- Purpose: an overhung pivot on a palletizing robot's wrist. A levelling rod's eye turns on it.
- Datum: the wrist's machined face; distances run outward.
- Wrist: a bore of 40 mm diameter, 30 mm long, with a 1 mm chamfer at its mouth. Behind it, a washer with three M8 screws on a 22 mm circle pulls the pin in.
- Rod's eye: from 54 to 104 mm.
- Seal lip, 40 mm diameter: from 54.5 to 61.5 mm.
- Bearing cones, 30 mm bore: from 62 to 78 and from 87 to 103 mm, with a loose spacer between. The outer cone must come off by hand; one M10 screw and a washer clamp it.
- Rod's pull, at 79 mm: 5 kN held, about 15 kN in an emergency stop.
- 300 a year.

In an emergency stop, 15 kN at 79 mm bends the pin with 1185 N m at the wrist's face. If the 40 mm seat took all of it, it would have 189 MPa. That calls for a strong steel, and the pin is turned from hardened and tempered 42CrMo4 bar.

Most of the overhang is a collar, 54 mm thick and 53 mm long. It bears broadly on the wrist and stops 1 mm short of the eye. The seal's 40 mm land follows, up to the shoulder at 62 mm. There the pin drops to 30 mm and has 15 kN × 17 mm = 255 N m, or 96 MPa. Corners at these steps have 0.8 mm fillets.

The inner cone's seat is 30.02 mm, a tight fit. Further out the pin is 29.96 mm, so the outer cone and its spacer slide off. The tip ends at 102.5 mm, half a millimetre inside the cone, so the end washer clamps the cone and not the pin.

CAD program (FreeCAD, mm):

```python
"""Mast pin."""

import math
import FreeCAD as App
import Part
from FreeCAD import Vector

SLIP = 0.04  # comes off a pilot, or a journal under a standing load, that is put in by hand (f6)
GRIP = 0.02  # by which a journal is larger than its bearing (m5)
PITCH = {3: 0.5, 4: 0.7, 5: 0.8, 6: 1, 8: 1.25, 10: 1.5, 12: 1.75, 16: 2}
TAP_DRILL = {3: 2.5, 4: 3.3, 5: 4.2, 6: 5, 8: 6.8, 10: 8.5, 12: 10.2, 16: 14}


def polar(r, angle):
    return r * math.cos(math.radians(angle)), r * math.sin(math.radians(angle))


def ring(pcd, count, first=0):
    return [polar(pcd / 2, first + 360 * k / count) for k in range(count)]


def section(nodes):
    """Half a round piece, (r, z), ready to be revolved about z. Square corners may add "chamfer" or "fillet" and its size."""
    points = [Vector(node[0], 0, node[1]) for node in nodes]
    corners = []  # start, end and the edge between them, if any
    for k, node in enumerate(nodes):
        corner = points[k]
        if len(node) == 2:
            corners.append((corner, corner, None))
            continue
        kind, size = node[2:]
        start = corner + (points[k - 1] - corner).normalize() * size
        end = corner + (points[(k + 1) % len(points)] - corner).normalize() * size
        if kind == "fillet":
            centre = start + end - corner
            middle = centre + (corner - centre).normalize() * size
            edge = Part.Arc(start, middle, end).toShape()
        else:
            edge = Part.LineSegment(start, end).toShape()
        corners.append((start, end, edge))
    edges = []
    for k, (start, end, edge) in enumerate(corners):
        if edge:
            edges.append(edge)
        edges.append(Part.LineSegment(end, corners[(k + 1) % len(corners)][0]).toShape())
    return Part.Face(Part.Wire(edges))


def tapped(points, z, way, size, thread):
    """Blind holes tapped thread deep. Threads are plain, at their major diameter."""
    tools = []
    for x, y in points:
        tools.append(Part.makeCylinder(size / 2, thread, Vector(x, y, z), way))
        tools.append(Part.makeCylinder(TAP_DRILL[size] / 2, thread + 3 * PITCH[size], Vector(x, y, z), way))
    return tools


# Bearing 30206
BEARING_BORE = 30
BEARING_T = 17.25
BEARING_B = 16
SEAL_40 = (40, 62, 7)
EYE_WIDTH = 50
EYE_SHOULDER = (53, 6.5)
CONE_SUNK = 1
OUTER_CUP = CONE_SUNK + BEARING_T  # from the eye's outer face to the back of each bearing's outer ring
INNER_CUP = OUTER_CUP + EYE_SHOULDER[1]
PIN_SEAT = 40
PIN_BOSS = 40
PIN_RECESS = (52, 10)
PIN_COLLAR = 54
PIN_GRIP = PIN_BOSS - PIN_RECESS[1]  # between a pin's collar and its washer
MAST_GAP = 54

PIN_LENGTH = PIN_GRIP - 0.5
PIN_TIP = MAST_GAP + EYE_WIDTH - CONE_SUNK - 0.5

# z = 0 bears on the link that clamps it.
seat = (PIN_SEAT - SLIP) / 2
shoulder = MAST_GAP + EYE_WIDTH - INNER_CUP - BEARING_T
# the outer cone slides, so that its spacer can be taken out and faced
free, tight = (BEARING_BORE - SLIP) / 2, (BEARING_BORE + GRIP) / 2

profile = section([
    (0, PIN_TIP),
    (free, PIN_TIP, "chamfer", 1),
    (free, shoulder + BEARING_B + 2),
    (tight, shoulder + BEARING_B),
    (tight, shoulder, "fillet", 0.8),
    (SEAL_40[0] / 2, shoulder, "chamfer", 0.5),
    (SEAL_40[0] / 2, MAST_GAP - 1, "fillet", 0.8),
    (PIN_COLLAR / 2, MAST_GAP - 1, "chamfer", 1),
    (PIN_COLLAR / 2, 0, "chamfer", 0.5),
    (seat, 0, "fillet", 0.8),
    (seat, -PIN_LENGTH, "chamfer", 1),
    (0, -PIN_LENGTH),
])
pin = profile.revolve(Vector(0, 0, 0), Vector(0, 0, 1), 360)

end_hole = tapped([(0, 0)], PIN_TIP, Vector(0, 0, -1), 10, 20)
washer_holes = tapped(ring(22, 3), -PIN_LENGTH, Vector(0, 0, 1), 8, 17)

for tool in end_hole + washer_holes:
    pin = pin.cut(tool)

result = pin
Part.show(result)
```
